Design the piece that latches a pluggable transceiver in its cage and lets go when the handle swings. In mm from the module's front and underside, it turns in seats, open to the front, for 1.2 pins at x 5.95, z -0.2, reaching y ±6.3, and carries the standard post: 2.6 wide, at most 2.65 long, 0.65 below the underside, face at x 10.5, loaded with 90 N rearward at z -0.2. The handle's 0.8 wire lies at x 2.6, z 0, and its ends, from y ±0.6 outward, are cranked up to 0.81 forward at rest and push down 0.81 at x 2.6 when the handle swings; a fixed tooth, 0.7 wide, hangs between them from x 1.45 to 2.8, down to z -0.85. Lugs stand at y ±3.1 under the nose, whose underside is at z 0.4; the well for the arm opens in it from x 5.1 and is 4.8 wide; the cage begins at x 8; fibre plugs fill the space above z 1.25, except for a 1.56 gap on the midline. A leaf spring pushes up at x 3.2, z -1.6, and we make 500,000 a year.

The wire pushes 3.35 mm ahead of the pins and the post's face is 4.55 behind them. A push of 0.81 therefore tilts the piece by about 14° and lifts the post by about 1.07, enough to draw its 0.65 inside.

Pins, post and arm in one piece suit zinc die casting: two halves, with the parting stepped through the pins, then tumbling and nickel.

The arm is 4.4 mm wide, but its top slopes so that it stays under the plugs when tilted. Only a spine 1.4 wide rises in the gap between them. Ahead of the post it is 1.95 high. There 90 N gives 33 MPa of pull and 124 of bending, against a yield of about 220.

A groove with its floor at z -0.4 takes the wire's ends. An eye 1.2 wide lets the tooth through, with a ramp behind it so that the pins can slide in from the front. A small pip meets the spring, and the post's rear is ramped to ride over the cage's tongue.

The part in FreeCAD (millimetres):

```python
"""Rocker."""

import FreeCAD as App
import Part
from FreeCAD import Vector
from math import cos, radians, sin, tan

STOP_X = 8.0
LENGTH = STOP_X + 47.5
POST_X, POST_L, POST_W, POST_H = LENGTH - 45, 2.65, 2.6, 0.65
PORT = 4.69
AXIS_Z = 3.6
PIVOT_X, PIVOT_Z, PIN_D, PIN_Y = 5.95, -0.2, 1.2, 6.3
PLAY = 0.05
WIRE_D = 0.8
BAIL_X = 2.6
BAIL_Z = 0
TILT = 13.5
ROCKER_W, ROCKER_X, ROCKER_Z, ROCKER_TOP, LEDGE_Z, POST_LAND, POST_RAMP, POST_TIP = 6.0, -0.1, -1.1, 0.3, 0.1, 0.5, 1.0, 0.5
ARM_W, ARM_Z, ARM_END, ARM_TIP_T, TAPER_X, SPINE_W, SPINE_TOP = 4.4, 0.05, 13.3, 0.7, 8.5, 1.4, 2.0
GROOVE_X, GROOVE_END, HUB_END, PIP_X, PIP_D = 1.25, BAIL_X + WIRE_D / 2 + 0.15, 6.7, 3.2, 1.0
SPRING_T = 0.15
SPRING_Z = -1.75
CHIN_X = 0.55
TOOTH_END = 2.7
EYE_W, EYE_END, EYE_RAMP = 1.2, TOOTH_END + 0.2, 1.0  # the rocker's opening for the tooth


def shape(*corners):
    """A flat outline from corners (u, v) or (u, v, radius)."""
    points = [Vector(c[0], c[1], 0) for c in corners]
    bends = []
    for i, corner in enumerate(corners):
        p = points[i]
        if len(corner) == 3:
            r = corner[2]
            a = (points[i - 1] - p).normalize()
            b = (points[(i + 1) % len(points)] - p).normalize()
            half = a.getAngle(b) / 2
            middle = p + (a + b).normalize() * (r / sin(half) - r)
            bends.append((p + a * (r / tan(half)), middle, p + b * (r / tan(half))))
        else:
            bends.append((p,))
    edges = []
    for i, bend in enumerate(bends):
        edges.append(Part.LineSegment(bends[i - 1][-1], bend[0]).toShape())
        if len(bend) == 3:
            edges.append(Part.Arc(*bend).toShape())
    return Part.Face(Part.Wire(edges))


def mirrored(half):
    """A whole outline from its half at +y."""
    return [(x, -y, *r) for x, y, *r in half] + half[::-1]


def plate(width, *corners):
    """A plate from a side outline (x, z), centred on y = 0."""
    body = shape(*corners).extrude(Vector(0, 0, width))
    body.translate(Vector(0, 0, -width / 2))
    body.rotate(Vector(0, 0, 0), Vector(1, 0, 0), 90)
    return body


def under_plugs(x):
    """The point of the rocker at x that rises to the underside of the fibre plugs at full tilt."""
    return x, PIVOT_Z + (AXIS_Z - PORT / 2 - PIVOT_Z - (x - PIVOT_X) * sin(radians(TILT))) / cos(radians(TILT))


floor, knee, land = BAIL_Z - WIRE_D / 2, HUB_END + ARM_Z - ROCKER_Z, POST_X + POST_LAND

# front block with its ledge, and the groove for the wire's cranked ends
rocker = plate(
    ROCKER_W,
    (ROCKER_X, ROCKER_Z, 0.15), (PIVOT_X, ROCKER_Z), (PIVOT_X, ROCKER_TOP), (GROOVE_END + PLAY, ROCKER_TOP), (GROOVE_END, floor),
    (GROOVE_X, floor), (GROOVE_X - 0.1, ROCKER_TOP), (CHIN_X, ROCKER_TOP), (CHIN_X - 0.1, LEDGE_Z), (ROCKER_X, LEDGE_Z, 0.1),
)

# hub and arm, which stay under the plugs; the spine, which rises between them; pins
arm = plate(
    ARM_W,
    (PIVOT_X, ROCKER_TOP), (PIVOT_X, ROCKER_Z), (HUB_END, ROCKER_Z), (knee, ARM_Z, 1.0), (land, ARM_Z),
    under_plugs(land), (*under_plugs(HUB_END), 0.5),
)
taper = shape((TAPER_X, ARM_W / 2), (land, SPINE_W / 2 + 0.1), (land, ARM_W / 2)).extrude(Vector(0, 0, SPINE_TOP))
spine = plate(
    SPINE_W,
    (HUB_END, ARM_Z), (ARM_END, ARM_Z), (ARM_END, ARM_Z + ARM_TIP_T), (POST_X, SPINE_TOP), (knee, SPINE_TOP, 1.0), (PIVOT_X, ROCKER_TOP),
)
pins = Part.makeCylinder(PIN_D / 2, 2 * PIN_Y, Vector(PIVOT_X, PIN_Y, PIVOT_Z), Vector(0, -1, 0))
pins = pins.makeChamfer(0.1, [e for e in pins.Edges if isinstance(e.Curve, Part.Circle)])
rocker = rocker.fuse(arm).cut(taper).cut(taper.mirror(Vector(0, 0, 0), Vector(0, 1, 0))).fuse(spine).fuse(pins)

# SFP latch post, with the ramp that presses the cage's tongue down
post = shape(*mirrored([(POST_X, POST_W / 2, 0.15), (POST_X + POST_L, POST_TIP / 2)])).extrude(Vector(0, 0, ARM_Z + POST_H))
post.translate(Vector(0, 0, -POST_H))
ramp = plate(
    2 * POST_W,
    (land, -POST_H), (ARM_END, -POST_H), (ARM_END, ARM_Z), (POST_X + POST_L, ARM_Z), (land + POST_RAMP, 0),
)
rocker = rocker.fuse(post).cut(ramp)

# the pip on which the spring presses
pip = Part.makeCone(PIP_D / 4, PIP_D / 2, ROCKER_Z - SPRING_Z - SPRING_T, Vector(PIP_X, 0, SPRING_Z + SPRING_T))
rocker = rocker.fuse(pip)

# the eye for the fixed tooth; its ramp passes under the tooth as the pins slide into their seats
eye = plate(
    EYE_W,
    (GROOVE_X, SPRING_Z), (EYE_END, SPRING_Z), (EYE_END, floor), (GROOVE_END, floor), (GROOVE_END + EYE_RAMP, ROCKER_TOP), (GROOVE_X, ROCKER_TOP),
)
result = rocker.cut(eye).removeSplitter()
Part.show(result)
```
